The removable dust bin of a cleaning robot has a 15 W fan inside, fed with 14.4 V through two contacts. Yours is the one on the bin.

It sits on the front wall of the bin's lower half. Measured rearward from the robot's centre, that wall runs from x = 52.8 to 55.0. Its upper edge is at z = 46.5 above the floor, where the bin's upper half closes on it. A notch 6.3 mm wide and 0.75 mm deep is cut into the edge for your part.

From the front, a sprung nose presses on your part with up to 1 N. It slides over it each time the bin is pushed in, and touches it between z = 40 and 42.5. Its strip is 5 mm wide. Inside the bin, a lead of 1 mm is soldered on at about z = 43. The part must stay put without a screw, for there is no room for one. There are two in each robot: 600,000 a year.

A clip that straddles the wall needs no screw: the wall takes the nose's push, and the bin's upper half shuts over the bend. I stamp it from brass strip, 0.3 mm thick, which conducts well, solders easily and takes a nickel plating against wear.

The clip is 6 mm wide, 1 mm more than the nose's strip, and has 0.15 mm of room at each side of the notch. The front leg reaches from the seam down to z = 36, so the nose lands well inside it, 4 mm above its lower end. The rear leg ends at z = 41 and gives the lead a place to be soldered at z = 43.

Between the legs are 2.3 mm for a wall of 2.2 mm, so the clip slides on by hand. The bend's top is level with the seam at z = 46.5. The upper half therefore traps it without being held open. Both bends have an inside radius of 0.3 mm, equal to the thickness, which soft brass takes without cracking.

CAD program (CadQuery, mm):

```python
"""Bin contact. It straddles the base's front wall, and the top traps it."""

import cadquery as cq

WALL = 2.2
BIN_SEAM = 46.5
BIN_FACE_X = 52.8
CONTACT_W = 5
CONTACT_T = 0.3

CLIP_W = CONTACT_W + 1
CLIP_BACK_X = BIN_FACE_X + WALL + 0.1

contact = (
    cq.Workplane("XZ", origin=(0, CLIP_W / 2, 0))
    .polyline([
        (BIN_FACE_X - CONTACT_T, 36),
        (BIN_FACE_X - CONTACT_T, BIN_SEAM),
        (CLIP_BACK_X + CONTACT_T, BIN_SEAM),
        (CLIP_BACK_X + CONTACT_T, 41),
        (CLIP_BACK_X, 41),
        (CLIP_BACK_X, BIN_SEAM - CONTACT_T),
        (BIN_FACE_X, BIN_SEAM - CONTACT_T),
        (BIN_FACE_X, 36),
    ])
    .close()
    .extrude(CLIP_W)
    # inside of the bends, then outside
    .edges("|Y and >>Z[-2]").fillet(CONTACT_T)
    .edges("|Y and >Z").fillet(2 * CONTACT_T)
)

result = contact
```
